- When the dust box of a vacuum robot is out, a child can reach the suction fan's inlet. This part stops the finger.
- Datum: the fan's flat inlet face, with a 26 mm hole. The impeller's blades start 3 mm behind it and turn at 21,000 rpm.
- In front of that face sits a rubber gasket with a round bore, 29.9 mm at the face and 29.7 mm at 3.7 mm in front of it, where its sealing lip begins. The lip bends back toward the fan by 1 mm.
- The smallest test finger is 5.6 mm thick.
- The whole airflow passes here, at up to 2,700 Pa; keep at least 70% of the hole open.
- Filtered air, some fine dust.
- One a robot, 100,000 a year.

Slots must be narrower than 5.6 mm, with as little bar as possible. I take four straight bars, 1.2 mm wide on a 5.4 mm pitch, so the gaps are 4.2 mm. Inside the 26 mm hole they cover about 110 of 531 mm², which leaves 79% open. Standing 2 mm deep, they are stiff along the flow, but not sideways. Without a crossbar, the middle two span 25.4 mm with I = 2 × 1.2³ / 12 = 0.29 mm⁴. In ABS of 2,200 MPa, held at both ends, each yields the 0.7 mm that lets a 5.6 mm finger through at 192 × 2,200 × 0.29 × 0.7 / 25.4³ = 5 N. A finger's round tip wedges them apart with a push of about that size, so such bars alone don't surely stop it.

So a crossbar, 1.2 mm wide and 2 mm deep, runs through the middle of all four bars and into the ring. That halves the spans. The same spread then bends the ABS past its yield at about 45 MPa, which takes 8 × 45 × (2 × 1.2² / 4) / 12.7 = 20 N a bar, four times as much. It covers another 25 mm², which leaves 75% open.

The bars end in a ring 30 mm across, 0.1 mm larger than the gasket's bore at the fan's face and nearly 0.3 mm larger at the ring's front end. The rubber grips it during assembly, and afterwards the lip and the fan's face shut it in, so it needs no screw. Its inner diameter of 26 mm continues the fan's hole without a step.

The ring is 3 mm high with bevelled edges at its front end, short of the lip's root, so that the lip can still bend. It is moulded in ABS; bars and ring open in one direction, without slides.

CAD program (CadQuery, mm):

```python
"""Fan guard."""

import cadquery as cq

WALL = 2.5
THIN = 2.0
PORT_D = 26

GUARD_D, GUARD_BAR, GUARD_PITCH = 30, 1.2, 5.4


def make_fan_guard():
    """A grille that keeps a child's finger from the impeller; it is shut in between the gasket's lip and the fan."""
    gaps = (
        cq.Workplane("XY")
        .rarray(GUARD_PITCH, 1, 5, 1)
        .rect(GUARD_PITCH - GUARD_BAR, GUARD_D)
        .extrude(-THIN)
    )
    # the crossbar, which keeps a finger from spreading the bars
    crossbar = cq.Workplane("XY").rect(PORT_D + 1, GUARD_BAR).extrude(-THIN)
    rim = (
        cq.Workplane("XZ")
        .polyline([
            (PORT_D / 2, 0),
            (GUARD_D / 2, 0),
            (GUARD_D / 2, -WALL),
            (GUARD_D / 2 - 0.4, -WALL - 0.5),
            (PORT_D / 2 + 0.5, -WALL - 0.5),
            (PORT_D / 2, -THIN),
        ])
        .close()
        .revolve(360, (0, 0, 0), (0, 1, 0))
    )
    return (
        cq.Workplane("XY")
        .circle(GUARD_D / 2 - 1)
        .extrude(-THIN)
        .cut(gaps)
        .union(crossbar)
        .union(rim)
    )


result = make_fan_guard()
```
